What is wanted is the rear half of a gripper's case. It keeps fingers out (IP20) and carries no gripping load.

- Datum: the mounting flange's face is Y = 0, the fingers travel along X, and the halves meet at Z = 0.
- Adapter: 63 mm across, up to Y = 8. The frame's middle, 52 mm long, stands on it.
- Arm's flange: 63 mm across from Y = 0 to -9, and 86 mm behind that. Two M6 button screws at X = 0, Z = ±25 hold the adapter to it. Their heads, 10.5 mm across, go in past the closed case.
- Frame: its flat side lies at Z = 17.1, with M2.5 threads at (±21, 29.5). Its bright flank should show for about 144 mm, between Y = 12 and 25.
- Mechanism: the frame and what moves on it reach X = ±89.5.
- Finger posts, 8.8 mm wide, leave through the far side and travel out to X = ±66. The fingers' feet, 19 mm wide, slide along Y = 66.
- Front half: 2.2 mm tapping screws at (±93, 58) and (±84, 4.3), reaching 8 mm past the seam.
- A 4 mm cable with a grommet for a 6.4 mm hole leaves on the seam at the -X end, Y = 20.9.
- 1,500 a year.

This is a shallow tray, so it is moulded in PC-ABS and pulled straight along Z. The side walls are about 2.2 mm thick and the floor 2.3 mm, a little less towards the ends, where the outside falls away. The floor rests on the frame at Z = 17.1, where two M2.5 screws hold it. Inside, a 1.5 mm radius joins walls and floor.

The outline is 203 mm long at the fingers' side, which leaves room beyond the moving parts. Towards the flange it steps back round the adapter.

The finger slot is 10 mm wide across both halves, too narrow for a finger, and 136 mm long for posts that reach ±66. Round it the face is sunk by about 1 mm, so the fingers' feet slide clear.

A 144 × 13 mm opening lets the frame's flank show, and the frame itself closes it. The notch for the frame's middle runs through the floor into this opening over its full 52.6 mm. The frame closes that gap too, and its flank shows there down to the adapter. If the notch stopped under the floor, a bar 52.6 mm long, 2.8 mm wide and at most 1.5 mm thick would be left between the two. A push of 1 N would bend it by about 1 mm, so it would easily be broken before the case is on its frame.

Four posts of 6.4 mm take the tapping screws in tapered pilot holes. The cable's hole is split by the seam, so both halves squeeze the grommet.

CAD program (CadQuery, mm):

```python
"""Hand case back."""

from math import cos, radians, sin, tan
import cadquery as cq

DRAFT, END_DRAFT = 1.0, 0.6
ADAPTER_T = 8
CASE_OUTLINE = [(-101.5, 66), (101.5, 66), (98, 24), (90, -4), (42, -4), (34, ADAPTER_T + 0.2), (-34, ADAPTER_T + 0.2), (-42, -4), (-90, -4), (-98, 24)]
CASE_ROWS = [(-1, 0), (15, 0.5), (17.8, 1.6), (19.4, 6)]  # height along Z, inset
CASE_ROOM, CASE_FILLET = [(-2, 2.2), (14.6, 2.7), (17.1, 4.6)], 1.5  # the inside corners between wall and floor are rounded
CASE_FACET = (83, 30, 9, 3.5)  # each side falls away to its ends from a crease: its place in X and Y, slant and slope
CASE_SCREWS = [(-93, 58), (93, 58), (-84, 4.3), (84, 4.3)]
STRIP, FINGER_SLOT = (144, 13, 18.5), (138, 23, 10)  # the flank's opening: length, width and middle in Y; the fingers' recess: length, width, and width of the slot in its floor
STRIP_SCREWS, CASE_SCREW_HEAD = (21, 29.5), 18.2
LEAD_Z = 20.9
FRAME_HALF = 17.1
FRAME_CHEEK = 26
HAND_LEAD_HOLE = 6.4


def cone(d, z, way, length, draft):
    """A cone on the Z axis that widens along its way, up (1) or down (-1)."""
    return cq.Solid.makeCone(d / 2, d / 2 + length * tan(radians(draft)), length, cq.Vector(0, 0, z), cq.Vector(0, 0, way))


def placed(solid, points):
    return cq.Workplane("XY").pushPoints(points).eachpoint(lambda loc: solid.moved(loc))


def pad(length, width, r):
    return cq.Sketch().rect(length, width).vertices().fillet(r)


def screw_pocket(d, floor, head_d, top, start=-2):
    """What a stepped core pin leaves: the shank's hole up to the floor, and the well of the head."""
    lean = tan(radians(END_DRAFT))
    taper = (floor - start) / 2 * lean
    return (
        cq.Workplane("XZ")
        .polyline([(0, start), (d / 2 - taper, start), (d / 2 + taper, floor), (head_d / 2, floor), (head_d / 2 + (top - floor) * lean, top), (0, top)])
        .close()
        .revolve(360, (0, 0, 0), (0, 1, 0))
    )


def case_body(rows):
    corners = cq.Wire.makePolygon([cq.Vector(x, y, 0) for x, y in CASE_OUTLINE], close=True)
    plan = corners.fillet2D(7, corners.Vertices())
    sections = [plan.offset2D(-inset - 0.01)[0].moved(cq.Location((0, 0, z))) for z, inset in rows]
    return cq.Workplane(obj=cq.Solid.makeLoft(sections, True))


def make_hand_case_back():
    """X along the fingers' travel, Y from the flange, Z outward from the seam. The lead leaves the back half at its -X end."""
    posts = placed(cone(6.4, -3, 1, 22, DRAFT), CASE_SCREWS)
    room = (
        case_body(CASE_ROOM)
        .edges()
        .filter(lambda e: e.startPoint().z > 0 and abs(e.endPoint().z - e.startPoint().z) < 0.1)
        .fillet(CASE_FILLET)
        .cut(posts)
    )
    pilots = placed(cone(1.55, 16.5, -1, 20, DRAFT / 2), CASE_SCREWS)

    length, width, y = STRIP
    bottom, top, grow = FRAME_HALF - 1, 21, 0.6
    strip = (
        cq.Workplane("XY", origin=(0, y, bottom))
        .placeSketch(
            pad(length - 2 * grow, width - 2 * grow, 2 - grow),
            pad(length + 2 * grow, width + 2 * grow, 2 + grow).moved(cq.Location((0, 0, top - bottom))),
        )
        .loft(ruled=True)
    )
    x, y = STRIP_SCREWS
    strip_screws = placed(screw_pocket(2.8, CASE_SCREW_HEAD, 5, 21, 16).val(), [(-x, y), (x, y)])

    x, y, slant, slope = CASE_FACET
    facet = (
        cq.Workplane("XY")
        .box(45, 100, 5, centered=(False, True, False))
        .translate((-5, 0, 0))
        .rotate((0, 0, 0), (0, 1, 0), slope)
        .rotate((0, 0, 0), (0, 0, 1), -slant)
        .translate((x, y, CASE_ROWS[-1][0]))
    )

    length, recess, slot = FINGER_SLOT
    face = cq.Workplane(cq.Plane((0, CASE_OUTLINE[0][1], 0), (1, 0, 0), (0, -cos(radians(DRAFT)), sin(radians(DRAFT)))))
    finger_recess = face.workplane(offset=-2).placeSketch(pad(length, recess, 1)).extrude(3.1)
    finger_slot = face.workplane(offset=-1).placeSketch(pad(length - 2, slot, 1)).extrude(6)

    # the notch for the frame's middle runs through the floor into the flank's opening
    notch = cq.Workplane("XY", origin=(0, 0, -1)).box(2 * (FRAME_CHEEK + 0.3), 14, 22, centered=(True, False, False))
    lead_hole = cq.Workplane("YZ", origin=(-90, LEAD_Z, 0)).circle(HAND_LEAD_HOLE / 2).extrude(-20)
    beyond = cq.Workplane("XY", origin=(0, 0, -400)).box(800, 800, 400, centered=(True, True, False))

    return (
        case_body(CASE_ROWS)
        .cut(beyond)
        .cut(finger_recess)
        .cut(finger_slot)
        .cut(notch)
        .cut(lead_hole)
        .cut(room)
        .cut(pilots)
        .cut(strip)
        .cut(strip_screws)
        .cut(facet)
        .cut(facet.mirror("YZ"))
    )


result = make_hand_case_back()
```
